A copper bar carries the positive side of a 53.5 V, 110 A supply above a steel floor. Positive is earthed at one link elsewhere, so the bar's supports must not become second paths to the chassis.

Requirements for one support, measured from the top of the floor:
- Underside of the bar at 28 mm. Breakers plug onto the bar, so this height must stay true in damp and at about 80 °C.
- Below: 1 mm floor with a countersunk hole for an M3 screw from underneath.
- Above: 3 mm bar with a 4.3 mm hole for an M4 x 8 screw with a 0.5 mm washer.
- Live negative bars pass 9 mm from the axis on two sides.
- A 5 kA short circuit pushes the bars apart and pulls each support upward with about 40 N.
- Flame class V-0.
- 6,000 a year.

Height that holds in damp points to glass-filled PBT, which takes up far less water than nylon; the V-0 grade meets the flame class. At 6,000 a year a small mould pays.

The support is a hexagonal pillar, 11 mm across flats and 28 mm high. Its corners reach 6.35 mm from the axis, inside the 9 mm to the negative bars, and its flats let a spanner hold it while the screws are tightened.

Both screws need metal threads, so each end has a seat for an insert: 4 mm across for M3 below, 5 mm for M4 above. A metal bolt right through would join bar and floor, so a 3 mm web stays between the two holes.

Each hole is 12.5 mm deep, well beyond its insert. That leaves walls of about 2.8 to 3.5 mm, close to the web's thickness, so the pillar cools evenly. Half a degree of draft lets it leave the mould. 40 N on its smallest section, 76 mm² at the top, is about 0.5 N/mm².

The part in build123d (millimetres):

```python
"""High insulator."""

from math import radians, tan
from build123d import *

UP = (0, 0, 1)
DOWN = (0, 0, -1)
SHEET = 1
DRAFT = 0.5
LEAN = tan(radians(DRAFT))
POSITIVE_Z = 29
INSULATOR_AF, INSULATOR_WEB = 11, 3


def seat(at, way=UP):
    """The place of a round piece whose own z points along way."""
    return Plane(origin=at, z_dir=way).location


def drafted_rod(points, way, d, length, mode=Mode.ADD):
    """A moulded post or hole, d across where it starts."""
    with Locations(*(seat(at, way) for at in points)):
        Cone(d / 2, d / 2 - length * LEAN, length, align=(Align.CENTER, Align.CENTER, Align.MIN), mode=mode)


bar_z = POSITIVE_Z

high = bar_z - SHEET
with BuildPart() as pillar:
    with BuildSketch():
        RegularPolygon(INSULATOR_AF / 2, 6, major_radius=False, rotation=30)
    extrude(amount=high, taper=DRAFT)
    for z, way, thread in ((0, UP, 3), (high, DOWN, 4)):
        drafted_rod([(0, 0, z)], way, thread + 1, (high - INSULATOR_WEB) / 2, Mode.SUBTRACT)

result = pillar.part
```
